Design the upper blade of one-handed sheet-metal shears, 200,000 a year. Datum: the centre-bolt axis, with the cutting plane at z = 0, jaw towards +x and tail towards -y.

It turns on a 6 mm plain bolt and slides on the lower blade at z = 0. Each blade swings 12° from the centre line; the tips must then be at least 20 mm apart. It must cut 1.2 mm cold-rolled steel and 0.8 mm stainless, 30 mm or more a stroke, without the sheet creeping forward.

An M5 screw at (-57.5, -13.5) drives the tail inside a channel 11.6 mm wide, centred on z = 0. When open, the channel's end stops against the tail at (-51, -24.4), with 3.3 kN. Closing must end tail against tail, just after the tips cross. A spring wire passes the tail's end, behind x = -56, between 2.1 and 3.8 mm from z = 0.

A jam puts 1.55 kN on the tail and 4.1 kN on the edge 20 mm from the bolt. The tool is used wet and oiled.

The blade needs a hard edge on a tough body, with a tail that steps sideways into the channel's middle. I forge it in 42CrMo4, toughen it, and induction harden only the edge, to 56 HRC.

The body is 5.5 mm thick and the tips are 59 mm out, which gives a 23 mm opening. The edge is an arc of about 146 mm radius, so the crossing angle stays between 18° and 27° and the cut is up to 39 mm long. The bevel is 75°. Twenty-five teeth, 0.35 mm deep, grip the sheet.

The inner face is hollowed by 0.25 mm behind the edge, so only a narrow land is ground there. That land leans 0.05 mm over the cutting plane at the tip, to keep the edges pressed together.

The tail is cranked to lie centred on z = 0. Bosses 11.3 mm over their faces fill the channel. The shoulder and heel are ground as stops, and the tail's end is 3 mm thick to let the spring wire pass.

The model, in CadQuery:

```python
"""Serrated blade."""

from math import asin, atan2, copysign, cos, degrees, radians, sin, tan
import cadquery as cq

TAIL_Y = 13.5  # tail screws from the centre line, at 0 degrees
BLADE_ARM, HANDLE_ARM = 57.5, 31.5  # tail screws behind the centre bolt and behind the handle pivot, at 0 degrees
BLADE_OPEN = 12  # degrees, each blade
BOLT_HOLE, SCREW_HOLE = 6.1, 5.1  # reamed for M6 and for M5
SHEET = 1.5
OUTER_HALF = 7.3  # half width over the walls
BACK_ANGLE, BACK_OUT, BACK_END = 15, 10.5, 7  # the back's slope, and its end, out from and ahead of the tail screw
NOTCH = 3.3  # the back is cut away so deep for the tail's shoulder
BLADE_T, FORGE_DRAFT, FORGE_R = 5.5, 5, 0.6
TAIL_R = 6.3  # the tail's eye
BOSS_R, BOSS_DRAFT, BOSS_PLAY = 5.8, 7, 0.15  # a boss on each side of the eye is faced to fill its handle's channel
SHOULDER = [(6.2, 1.5), (13.2, 2)]  # the root and the top of the tail's shoulder: out from the tail screw, radius
CRANK = (-32.5, -23)  # the tail steps into the middle plane between these
JAW_CORNERS = [(-18, -27.4, 85), (13.2, -5.5, 10), (41, -5.5, 150), (59, -1.9, 1.2), (59, 0.6, 1.2), (25, 11.6, 150)]  # as forged, with 1 mm to grind off along the edge
TAIL_CORNERS, TAIL_SLOPE = [(-10.2, 11.6, 11.6), (-16.2, -10.6, 12), (-38, -10.6, 30)], 10  # then the inner edge runs on at this slope
STOP_STOCK = 0.3  # ground off the shoulder and the heel, so that each stop is a face
TRIM_PLAY = 0.1  # at the shoulder, for the trimmed end of the handle's back
HEEL_X, HEEL_W, HEEL_Y = -60, 4, 0.35  # the ground heels of the two tails meet as the closing stop
HEEL_T, HEEL_RAMP = 3, (-56, -52.5)  # the tail's end is thinner, so that the spring's leg passes it
JAW_ROWS = [(-4, -18.5, 3, -17.5, 7, 13, 6.8), (3, -13.3, 0.5, -11.3, 6.5, 13, 6.2), (9, -9, 0.3, -5.3, 6, 12.5, 5.3), (14, -5.7, 0.8, -1.4, 5.5, 12, 4.6), (21, -5, 1.6, 0.4, 5.2, 11, 3.9),
            (30, -5, 1.8, 1.4, 4.8, 9.5, 3.3), (40, -4.5, 1.8, 1.6, 4.1, 7.2, 2.7), (50, -3.5, 1.6, 1.2, 3.2, 4.5, 2), (61, -2, 1.2, 0, 1.8, 1.4, 1.2)]
RELIEF, RELIEF_DEEP = [(7, 16, 0), (12.5, 5.3, 10), (24, 0, 25), (52, 0, 2), (55, 16, 0)], 0.25  # the jaw's inner face is ground only as a land along the edge
EDGE = [(18, -4.1), (40, -3.8), (60, -0.6)]  # the crowned cutting edge runs through these
SET, SET_FROM = 0.05, 20  # each land leans over the cutting plane, by so much at the tip: the jaws spring apart by as much, and the edges cross under 15 to 45 N
BEVEL = 75  # degrees from the inner face
WHEEL_R = 8  # run-out of the bevel at the throat
TOOTH_FROM, TOOTH_PITCH, TOOTH_DEPTH, TEETH = 2.5, 1.5, 0.35, 25


def polar(r, angle):
    return cq.Vector(r * cos(radians(angle)), r * sin(radians(angle)))


def turned(point, angle):
    point, c, s = cq.Vector(point), cos(radians(angle)), sin(radians(angle))
    return cq.Vector(point.x * c - point.y * s, point.x * s + point.y * c)


def handle_angle(blade_angle):
    return degrees(asin(turned(BLADE_TAIL, -blade_angle).y / HANDLE_TAIL.Length) - atan2(TAIL_Y, HANDLE_ARM))


BLADE_TAIL, HANDLE_TAIL = cq.Vector(-BLADE_ARM, TAIL_Y), cq.Vector(-HANDLE_ARM, TAIL_Y)
HANDLE_OPEN = handle_angle(BLADE_OPEN)
LEAN = BACK_ANGLE - HANDLE_OPEN + BLADE_OPEN  # of the handle's back on its blade, open
SERRATED_BOSS = OUTER_HALF - SHEET - BOSS_PLAY
SET_SLOPE = SET / (EDGE[-1][0] - SET_FROM)
EDGE_ARC = cq.Edge.makeThreePointArc(*[cq.Vector(p) for p in EDGE])


def bends(corners):
    """For each corner of (x, y, radius): its point, its radius, the directions back and on from it, and half the angle between them."""
    points = [cq.Vector(x, y) for x, y, _ in corners]
    found = []
    for i, point in enumerate(points):
        back = (points[i - 1] - point).normalized()
        on = (points[(i + 1) % len(points)] - point).normalized()
        found.append((point, corners[i][2], back, on, back.getAngle(on) / 2))
    return found


def outline(corners, plane="XY"):
    """A closed wire around corners of (x, y, radius)."""
    sketch = cq.Workplane(plane)
    for i, (point, radius, back, on, half) in enumerate(bends(corners)):
        start = point + back * (radius / tan(half))
        sketch = sketch.lineTo(start.x, start.y) if i else sketch.moveTo(start.x, start.y)
        if radius:
            middle = point + (back + on).normalized() * (radius / sin(half) - radius)
            sketch = sketch.threePointArc(middle, point + on * (radius / tan(half)))
    return sketch.close()


def inset(corners, by):
    """The corners of the outline that runs so far inside; they go round counterclockwise, and sharp ones stay sharp."""
    moved = []
    for point, radius, back, on, half in bends(corners):
        side = copysign(1, on.cross(back).z)
        point = point + (back + on).normalized() * (side * by / sin(half))
        moved.append((point.x, point.y, radius - side * by if radius else 0))
    return moved


def drafted(corners, height, draft):
    """A solid on the outline in the XY plane, narrower towards +Z."""
    foot = outline(corners).val()
    top = outline(inset(corners, height * tan(radians(draft)))).val().moved(cq.Location((0, 0, height)))
    return cq.Workplane(obj=cq.Solid.makeLoft([foot, top], True))


def between(rows):
    """The rows, with two more on a smooth curve between each pair."""
    ends = [[2 * a - b for a, b in zip(rows[0], rows[1])], *rows, [2 * a - b for a, b in zip(rows[-1], rows[-2])]]
    blend = lambda a, b, c, d, t: b + t * (c - a + t * (2 * a - 5 * b + 4 * c - d + t * (3 * (b - c) + d - a))) / 2
    return [[blend(*v, k / 3) for v in zip(*ends[i:i + 4])] for i in range(len(rows) - 1) for k in range(3)] + [rows[-1]]


def on_shoulder(out, ahead=0):
    """A point of the tail's shoulder, on which the end of the handle's back stops when open."""
    point = BLADE_TAIL + turned((BACK_END + TRIM_PLAY + ahead, out), LEAN)
    return cq.Vector(point.x, -point.y)


def shoulder():
    """Its two corners, as forged."""
    points = [(on_shoulder(out, -STOP_STOCK), radius) for out, radius in SHOULDER]
    return [(point.x, point.y, radius) for point, radius in points]


def heel():
    """The corners of the tail's end: the heel as forged, and the eye."""
    root, top, end = cq.Vector(TAIL_CORNERS[-1][:2]) - polar(18, -TAIL_SLOPE), HEEL_Y + STOP_STOCK, -BLADE_ARM - TAIL_R
    return [(root.x, root.y, 2), (HEEL_X + HEEL_W / 2, top, 1), (HEEL_X - HEEL_W / 2, top, 1), (end, 4 - TAIL_Y, 15), (end, -TAIL_Y - TAIL_R, TAIL_R)]


def relief():
    """The hollow that is forged into the inner face, behind the land."""
    return drafted(RELIEF, -2, 30).translate((0, 0, RELIEF_DEEP))


def weighted_bezier(points, weights):
    """A rational Bezier edge."""
    edge = cq.Edge.makeBezier([cq.Vector(p) for p in points])
    curve = edge._geomAdaptor().Bezier()
    for i, weight in enumerate(weights, 1):
        curve.SetWeight(i, weight)
    return edge


def jaw_section(x, foot_y, foot_z, ridge_y, ridge_z, back_y, back_z):
    """The space over the jaw, at x."""
    crest = weighted_bezier(
        [(x, foot_y, foot_z), (x, ridge_y, ridge_z + 0.3), (x, back_y - 1, ridge_z), (x, back_y, back_z)],
        weights=[1, 8, 2, 1],
    )
    around = [(back_y, back_z), (20, back_z), (20, 9), (-25, 9), (-25, foot_z), (foot_y, foot_z)]
    lines = cq.Wire.makePolygon([cq.Vector(x, y, z) for y, z in around])
    return cq.Wire.assembleEdges([crest, *lines.Edges()])


def forging(boss):
    """A blade without its edge and holes. boss: half the width over the eye."""
    plan = JAW_CORNERS + TAIL_CORNERS + heel() + shoulder()
    tail = [(-70, HEEL_T / 2, 0), (HEEL_RAMP[0], HEEL_T / 2, 3), (HEEL_RAMP[1], BLADE_T / 2, 3), (CRANK[0], BLADE_T / 2, 3)]
    inner = [(CRANK[1], 0, 3), (SET_FROM, 0, 0), (70, (SET_FROM - 70) * SET_SLOPE, 0)]
    side = [*((x, -z, r) for x, z, r in tail), *inner, (70, BLADE_T, 0), (CRANK[1], BLADE_T, 3), *tail[::-1]]

    upper = drafted(plan, BLADE_T + 0.5, FORGE_DRAFT)
    blade = upper.union(upper.mirror("XY")).intersect(outline(side, "XZ").extrude(40, both=True))
    blade = blade.faces(">Z").edges(">X").fillet(FORGE_R)

    over_jaw = cq.Solid.makeLoft([jaw_section(*row) for row in between(JAW_ROWS)])
    blade = blade.cut(cq.Workplane(obj=over_jaw)).cut(relief())

    half_boss = cq.Workplane("XY").moveTo(-BLADE_ARM, -TAIL_Y).circle(BOSS_R).extrude(boss, taper=BOSS_DRAFT)
    return blade.union(half_boss.union(half_boss.mirror("XY")))


def bevel():
    """What is ground off along the edge, from its run-out in the throat to beyond the tip."""
    up = turned(EDGE_ARC.tangentAt(0), 90) * WHEEL_R
    centre = cq.Vector(EDGE[0]) - up
    middle, end = centre + turned(up, 30), centre + turned(up, 60)
    return (
        cq.Workplane("XY", origin=(0, 0, -SET))
        .moveTo(end.x, -15)
        .lineTo(EDGE[-1][0], -15)
        .lineTo(*EDGE[-1])
        .threePointArc(EDGE[1], EDGE[0])
        .threePointArc(middle, end)
        .close()
        .extrude(BLADE_T, taper=BEVEL - 90)
    )


def tooth_gaps():
    """For each gap between teeth: its two ends on the edge, and its root."""
    arc = EDGE_ARC
    at = lambda k: (TOOTH_FROM + k * TOOTH_PITCH) / arc.Length()
    return [(arc.positionAt(at(k)), arc.positionAt(at(k + 0.5)) + turned(arc.tangentAt(at(k + 0.5)), 90) * TOOTH_DEPTH, arc.positionAt(at(k + 1))) for k in range(TEETH)]


def make_blade(boss):
    heel_stock = cq.Workplane("XY").box(2 * HEEL_W, 2, 2 * BLADE_T).translate((HEEL_X, HEEL_Y + 1, 0))
    shoulder_stock = (
        cq.Workplane("XY")
        .box(2, 2 * NOTCH + 1, 2 * BLADE_T)
        .rotate((0, 0, 0), (0, 0, 1), -LEAN)
        .translate(on_shoulder(BACK_OUT, -1))
    )
    screw_hole = cq.Workplane("XY").moveTo(-BLADE_ARM, -TAIL_Y).circle(SCREW_HOLE / 2).extrude(2 * BLADE_T, both=True)
    return forging(boss).cut(bevel()).cut(heel_stock).cut(shoulder_stock).cut(screw_hole)


blade = make_blade(SERRATED_BOSS)
blade = blade.cut(cq.Workplane("XY").circle(BOLT_HOLE / 2).extrude(2 * BLADE_T, both=True))
for start, root, end in tooth_gaps():
    inward = turned(end - start, 90).normalized() * ((root - start).Length / (TOOTH_PITCH / 2))
    gap = cq.Wire.makePolygon([root, root + (start - root) * 2, root + (end - root) * 2], close=True)
    along = (inward * (1 / tan(radians(BEVEL))) + cq.Vector(0, 0, 1)) * BLADE_T
    tool = cq.Solid.extrudeLinear(gap.moved(cq.Location((0, 0, -SET))), [], along)
    blade = blade.cut(cq.Workplane(obj=tool))

result = blade
```
